Could you draw the lid for the service opening in our carriage's deck? Dimensions are from the opening's middle, x rearward.

The opening is 148 in x by 244 in y. M4 nuts sit in the deck at ±64, ±130. An overhanging hump ends at x -88, above the deck, and the lid must lift straight up past it. The deck begins to curve down at x +86.

A motor 57 square, centred at x +22, stands up through the lid. Its lead socket sticks out 6 more toward the front, and the motor can swing 2.4 forward. A sheet cap, 84 x 76 outside and 1.5 thick, is welded on top to enclose it.

The lid comes off whenever the boom's drive or rollers are set. It has to be earthed through its fixing, and keep out sparks and dust. Quantity: 300 a year.

A flat plate closes the opening; the cap welded to it gives all the stiffness it needs. It is laser-cut from 1.5 mm DC01, the same gauge as the cap, so the two weld evenly. It is powder coated after welding.

The outline is 168 x 274. That laps the opening by 10 at front and rear and by 15 at the sides, where the screws are. In x it ends at ±84, clear of the hump and still on the flat of the deck.

The motor's hole is 79 x 71, centred at x +22. Toward the front, half the motor, its socket and its swing need 28.5 + 6 + 2.4 = 36.9, and the hole gives 39.5. It is also 1 smaller all round than the cap's inside, so the cap's walls stand fully on the plate.

Four 4.5 holes take M4 screws. Toothed washers under their heads bite through the coating and earth the lid.

The model, in build123d:

```python
"""Lid. Carries the motor cap. With it off and the boom in place, a spanner reaches the mesh nut and the upper rollers' studs and eccentrics, and a hand the plugs."""

from build123d import *

CLEAR = {2: 2.4, 3: 3.4, 4: 4.5, 5: 5.5, 6: 6.6, 8: 9}


def corners(x, y):
    return [(-x, -y), (x, -y), (x, y), (-x, y)]


MODULE = 1
RACK_H = 15
RACK_BACK = RACK_H - MODULE  # from the pitch line
PINION_TEETH = 20
PINION_R = MODULE * PINION_TEETH / 2
BOOM_RIDGE = 2
PLATE = 10
SHEET = 1.5
BOOM_X = 325
SHELF_Z = 133
REACH_DRIVE_AT = Vector(BOOM_X + BOOM_RIDGE - RACK_BACK - PINION_R, 0, SHELF_Z + PLATE)
CAP_L = 84
CAP_W = 76
LID_X = 281
LID = (168, 274)
LID_SCREWS = corners(64, 130)

with BuildPart() as lid:
    with BuildSketch():
        RectangleRounded(*LID, 6)
        with Locations(LID_SCREWS):
            Circle(CLEAR[4] / 2, mode=Mode.SUBTRACT)
        with Locations((REACH_DRIVE_AT.X - LID_X, 0)):
            RectangleRounded(CAP_L - 2 * SHEET - 2, CAP_W - 2 * SHEET - 2, 3, mode=Mode.SUBTRACT)
    extrude(amount=SHEET)

result = lid.part
```
